Two fingers pull this folding part of a brake lever. Datum: hinge axis, running along y; +x into the fork, +y to the grip, z up; mm.

- Fork: y −6.6 to −0.4, closed at x 6.5, with a 1 mm radius at its rear root. A 0.8 shim lies on the front cheek. Both cheeks end at x −5.5 and are 11 high; the rear one has a square lower corner with a 0.6 chamfer, to stop the blade in line.
- Hinge pin: 4.97 across.
- Detent: a 4 mm ball pushes towards the axis with 37 N from 22° below +x, its centre at 7.55 when seated.
- Fingers: centred at (−28.5, −26), pulling along 149° with 200 N, 300 N in panic.

It must fold up at least 70° and stop on the fork. Wet gloves, falls, mud. 2,000 a year.

A curved, hooked arm that takes falls suits a drop forging in 7075-T6, heat treated and black anodised. It parts in the middle plane, with 4° of draft and rounded edges. Only the root and the grip recesses are milled.

The tongue is 5.25 mm thick, which leaves 0.15 mm of play beside the shim. Its root is the weak section: 300 N × 31 mm on 11 × 5.25² / 6 = 50.5 mm³ gives about 185 MPa, and a 1 mm radius eases the corner. A 0.6 mm chamfer on the tongue's end clears the fork's own radius.

The end is round, 6.2 mm from the axis, with a 100° vee for the ball, each flank sloping 40°. The vee is offset by 0.2 mm, so the ball bears on one flank and presses the heel on the cheek's corner. A lip ends the fold at 77°.

The finger face is rounded from top to bottom, with ten shallow recesses for wet gloves, and the tip hooks forward to keep the fingers on. It ends in a ball 14 mm across, forged with the arm: a bare tip would be only 3.8 mm thick and 8.8 mm high, and even with rounded edges could stab the rider in a fall. The ball's centre lies towards the tip's back, so that it takes little room from the fingers.

The model, in CadQuery:

```python
"""Blade."""

from math import cos, radians, sin, tan
import cadquery as cq

BLEND_R = 3.5
KNUCKLE_T = 11
KNUCKLE_EDGE = 0.6
SLOT_FRONT_Y = -6.6
SLOT_REAR_Y = -0.4
HINGE_D = 5
DETENT_ANGLE = 22
DETENT_BALL = 4
DETENT_SINK, FLANK_ANGLE, SEAT_R = 0.65, 40, 1.6  # vee seat in the blade
SEAT_SHIFT = 0.2  # the ball bears on one flank only, and so holds the blade against its stop
SHIM_T = 0.8
SIDE_PLAY = 0.15
ROOT_R, SHOULDER_R, LIP_ANGLE = 6.2, 5.6, 14
FRONT_SHOULDER_X, TONGUE_FILLET = -6.2, 1  # the tongue's root is rounded on the side that braking stretches
TONGUE_EDGE = 0.6  # chamfer at the tongue's end, clear of the rear cheek's fillet
TONGUE_FRONT_Y, TONGUE_REAR_Y = SLOT_FRONT_Y + SHIM_T + SIDE_PLAY / 2, SLOT_REAR_Y - SIDE_PLAY / 2
BACK_R, DRAFT = 1, 4
ROOT = [(-9.9, 1.1, 1.2), (-4.4, -9.6, 1.2), (7.5, -7, 1.5), (7.5, 0.8, 1.5), (-3.6, 0.8, 3), (-6.3, 3, 2)]
ARM_BACK = [  # x, y, half height
    (-8.9, 1.6, 5.3), (-13.9, -0.7, 5.1), (-18.8, -4.1, 5.1), (-23.2, -8.5, 5.1), (-28.9, -16, 5.1), (-34, -24, 5.1),
    (-38.4, -32.3, 5), (-40.5, -38.7, 4.9), (-39.3, -45, 4.7), (-35.6, -51.6, 4.4)]
ARM_FACE = [  # x, y, width of the rounding toward the top
    (-3.9, -8.7, 3), (-10.4, -8.4, 3), (-15.3, -9.9, 3.6), (-19.6, -13, 3.8), (-24.5, -19.5, 3.8), (-29.2, -27.2, 3.8),
    (-33.3, -35, 3.6), (-35.1, -39.8, 3.2), (-34.8, -44.4, 2.6), (-32.2, -50, 1.8)]
TIP_BALL, TIP_BALL_D = (-35.3, -52.8), 14  # blunts the tip for falls; set toward its back, to leave the fingers room
PAD, PAD_ANGLE, PAD_BOW = (-28.5, -26), 59, 250  # middle of the finger pad, its direction and its radius
DIMPLE_L, DIMPLE_W, DIMPLE_CORNER, DIMPLE_DEPTH = 3.4, 2.7, 0.8, 0.6
DIMPLE_ROWS = {15: (-9, -4.2, 4.2, 9), 0: (0, 13.4), -15: (-9, -4.2, 4.2, 9)}  # slope of the row: places along the pad
PAD_CROWN = 10  # radius across the finger face
BALL_R = ROOT_R + DETENT_BALL / 2 - DETENT_SINK


def polar(radius, angle, centre):
    return centre + cq.Vector(radius * cos(radians(angle)), radius * sin(radians(angle)))


def rounded(corners):
    """Sketch of a polygon whose corners are given as x, y, radius."""
    wire = cq.Wire.makePolygon([cq.Vector(x, y) for x, y, _ in corners], close=True)
    for x, y, radius in corners:
        if radius:
            corner = min(wire.Vertices(), key=lambda v: (v.Center() - cq.Vector(x, y)).Length)
            wire = wire.fillet2D(radius, [corner])
    return cq.Sketch().face(wire)


def arm_section(back, face, lean):
    """Upper half of the blade's section: a drafted back, a narrow flat, and the rounded finger face."""
    across, height, rounding = cq.Vector(face.x - back.x, face.y - back.y), back.z, face.z
    width, slope = across.Length, height * tan(radians(DRAFT))
    trim = BACK_R * tan(radians((90 - DRAFT) / 2))  # length that the rounding takes from each side of the corner
    plane = cq.Plane(cq.Vector(back.x, back.y, 0), across, across.cross(cq.Vector(0, 0, 1)))
    return (
        cq.Workplane(plane.rotated((-lean, 0, 0)))
        .lineTo(slope - trim * sin(radians(DRAFT)), height - trim * cos(radians(DRAFT)))
        .tangentArcPoint((slope + trim, height), relative=False)
        .lineTo(width - rounding, height)
        .bezier(
            [(width - 0.3 * rounding, height), (width - 0.8 * slope, 0.8 * height), (width, 0)],
            includeCurrent=True,
        )
        .close()
        .val()
    )


def forged_half():
    """The blade's forging above the parting plane, with stock round the tongue."""
    back = cq.Edge.makeSpline([cq.Vector(*p) for p in ARM_BACK])
    face = cq.Edge.makeSpline([cq.Vector(*p) for p in ARM_FACE])
    root = (
        cq.Workplane("XY")
        .placeSketch(rounded(ROOT))
        .extrude(KNUCKLE_T / 2, taper=DRAFT)
        .faces(">Z").edges().fillet(0.5)
    )
    sections = [arm_section(back.positionAt(k / 20), face.positionAt(k / 20), DRAFT * k / 20) for k in range(21)]
    arm = cq.Workplane(obj=cq.Solid.makeLoft(sections))
    return arm.union(root)


def dimple_plane(slope):
    """The finger face along one row of grip recesses."""
    return cq.Plane(
        cq.Location((PAD[0], PAD[1], 0))
        * cq.Location((0, 0, 0), (0, 0, 1), PAD_ANGLE)
        * cq.Location((0, PAD_CROWN, 0))
        * cq.Location((0, 0, 0), (1, 0, 0), 90 - slope)
        * cq.Location((0, 0, PAD_CROWN))
    )


def dimple_floor(along):
    return along**2 / (2 * PAD_BOW) - DIMPLE_DEPTH


def shoulder_outline():
    """Side view of the room that the rear cheek takes at the blade's root: the heel rests on the cheek's corner, the lip ends the fold."""
    knee = cq.Vector(-SHOULDER_R, SHOULDER_R * tan(radians(LIP_ANGLE / 2)))
    corner = cq.Vector(-KNUCKLE_T / 2, KNUCKLE_EDGE - KNUCKLE_T / 2)
    heel, lip = knee + (corner - knee) * 1.6, polar(8, 90 - LIP_ANGLE, knee)
    return rounded([(heel.x, heel.y, 0), (10, heel.y, 0), (10, lip.y, 0), (lip.x, lip.y, 0), (knee.x, knee.y, BLEND_R)])


def seat_outline():
    """Side view of the vee in which the fold ball sits."""
    flank = radians(FLANK_ANGLE)
    apex = cq.Vector(BALL_R - (DETENT_BALL / 2 + SEAT_SHIFT * sin(flank)) / cos(flank), -SEAT_SHIFT)
    upper, lower = (polar(6, side * (90 - FLANK_ANGLE), apex) for side in (1, -1))
    return rounded([(upper.x, upper.y, 0), (apex.x, apex.y, SEAT_R), (lower.x, lower.y, 0)])


def root_end():
    """The tongue's end, on which the fold ball rides."""
    return (
        cq.Workplane("XZ", origin=(0, 10, 0))
        .circle(ROOT_R)
        .extrude(20)
        .intersect(cq.Workplane("XY").box(3 * ROOT_R, 30, KNUCKLE_T + 0.1))
        .edges("|Y")
        .filter(lambda edge: edge.Center().x > 0 and abs(edge.Center().z) > 1)
        .fillet(3)
    )


tip_ball = cq.Workplane("XY", origin=(*TIP_BALL, 0)).sphere(TIP_BALL_D / 2)  # forged with the arm
blade = forged_half().mirror("XY", union=True).union(tip_ball)

front_shoulder = (
    cq.Workplane("XY", origin=(FRONT_SHOULDER_X, TONGUE_FRONT_Y - 10, 0))
    .box(20, 10, 20, centered=(False, False, True))
    .edges("|Z").fillet(TONGUE_FILLET)
)
rear_shoulder = cq.Workplane("XZ", origin=(0, TONGUE_REAR_Y, 0)).placeSketch(shoulder_outline()).extrude(-10)
blade = blade.cut(front_shoulder).cut(rear_shoulder)

# round end of the tongue
tongue_end = cq.Workplane("XY", origin=(5, 0, 0)).box(10, 20, 16).cut(root_end())
seat = (
    cq.Workplane("XZ", origin=(0, 10, 0))
    .transformed(rotate=(0, 0, -DETENT_ANGLE))
    .placeSketch(seat_outline())
    .extrude(20)
)
hinge = cq.Workplane("XZ", origin=(0, 10, 0)).circle(HINGE_D / 2).extrude(20)
blade = blade.cut(tongue_end).cut(seat).cut(hinge)

# chamfer on its rear edge
tongue_chamfer = (
    cq.Workplane("YZ", origin=(0, TONGUE_REAR_Y, ROOT_R))
    .polyline([(0, -TONGUE_EDGE), (0, TONGUE_EDGE), (-2 * TONGUE_EDGE, TONGUE_EDGE)])
    .close()
    .revolve(180, (0, -ROOT_R, 0), (1, -ROOT_R, 0))
)
blade = blade.cut(tongue_chamfer)

dimple = (
    cq.Workplane("XY")
    .box(DIMPLE_L, DIMPLE_W, 2, centered=(True, True, False))
    .edges("|Z").chamfer(DIMPLE_CORNER)
    .edges("|Z").fillet(0.8)
    .val()
)
for slope, places in DIMPLE_ROWS.items():
    row = (
        cq.Workplane(dimple_plane(slope))
        .pushPoints([(x, 0, dimple_floor(x)) for x in places])
        .eachpoint(lambda loc: dimple.moved(loc), True)
    )
    blade = blade.cut(row)

result = blade
```
